A smooth 15 mm probe tube is held in a gas fitting by a slit collet, which sits on a soft sealing ring. The part described here squeezes both. Datum: top of the fitting's hexagon, heights upward along the tube.

- Fitting: external thread M24 x 1.5 from 3 to 13 mm.
- Collet: outside cone from 18.5 mm across at height 19 to 16.9 mm at height 22, 15 degrees to the axis. Below the cone it is up to 18.9 mm across.
- The sealing ring settles, so at least 2.5 mm of further travel is needed from hand-tight.
- Tightening torque 20 N m; the gas lifts the tube with up to 425 N.
- It must slide off over the end of the withdrawn tube, and be loosened and retightened twice a year by spanner.
- Outdoors, near gas at -40 to 200 °C.
- 3,000 pieces a year.

Tightened to 20 N m, an M24 thread pulls with about 20 / (0.2 x 0.024) = 4.2 kN. Through a greased 15 degree cone this spreads the nut with some 11 kN all round, or 11 / 2π = 1.75 kN of hoop tension. The crown round the cone has about 17 mm² of section, so it sees roughly 100 MPa. 316 bears that.

It is turned from 30 mm hexagon bar, so outside only the round crown of 27.5 mm and the chamfers are cut. The cone matches the collet's angle and narrows to 16.6 mm at the top, which still slides over the tube.

The thread is 12 mm deep. Hand-tight, the fitting's end stands 3 mm short of the thread's floor, and that is the take-up for the settling ring. Between thread and cone a plain bore of 22.5 mm keeps clear of the collet, so that the nut touches it only on the cone.

The model, in OpenSCAD:

```openscad
// Fitting nut. z = 0 is its open lower end, which hand-tight stands 4 mm above the top of the fitting's hexagon.

$fn = 96;

FINE_P = 1.5;
NUT_M = 24;
WEDGE_D = 18.5;
WEDGE_ANGLE = 15;
NUT_AF = 30;
NUT_HEX = 14.5;
NUT_L = 18.5;
NUT_CROWN = 27.5;
NUT_ROOM = 15;
NUT_THREAD_L = 12;
eps = 0.01;

corners = NUT_AF / cos(30);
core = NUT_M - FINE_P;
// The corner chamfers run on past the hexagon and meet at half its height.
chamfer_d = NUT_AF - 0.4 + (corners - NUT_AF + 0.4) * NUT_HEX / 2 / 1.5;

// Half section through [diameter, z] points, revolved about z.
module section(points)
    rotate_extrude()
        polygon([for (p = points) [p[0] / 2, p[1]]]);

module hexagon(af)
    circle(d = af / cos(30), $fn = 6);

function wedge(z0, z1) =
    [[WEDGE_D, z0], [WEDGE_D - 2 * (z1 - z0) * tan(WEDGE_ANGLE), z1]];

module nut()
    difference() {
        intersection() {
            section([[0, 0], [NUT_AF - 0.4, 0], [chamfer_d, NUT_HEX / 2], [NUT_AF - 0.4, NUT_HEX],
                     [NUT_CROWN, NUT_HEX], [NUT_CROWN, NUT_L - 0.8], [NUT_CROWN - 1.6, NUT_L], [0, NUT_L]]);
            translate([0, 0, -eps])
                linear_extrude(NUT_L + 2 * eps)
                    hexagon(NUT_AF);
        }
        section([[0, -eps], [NUT_M + 0.6, -eps], [NUT_M + 0.6, 0], [NUT_M, 0.3], [NUT_M, NUT_THREAD_L],
                 [core, NUT_THREAD_L], [core, NUT_ROOM], each wedge(NUT_ROOM, NUT_L),
                 [wedge(NUT_ROOM, NUT_L)[1][0], NUT_L + eps], [0, NUT_L + eps]]);
    }

nut();
```
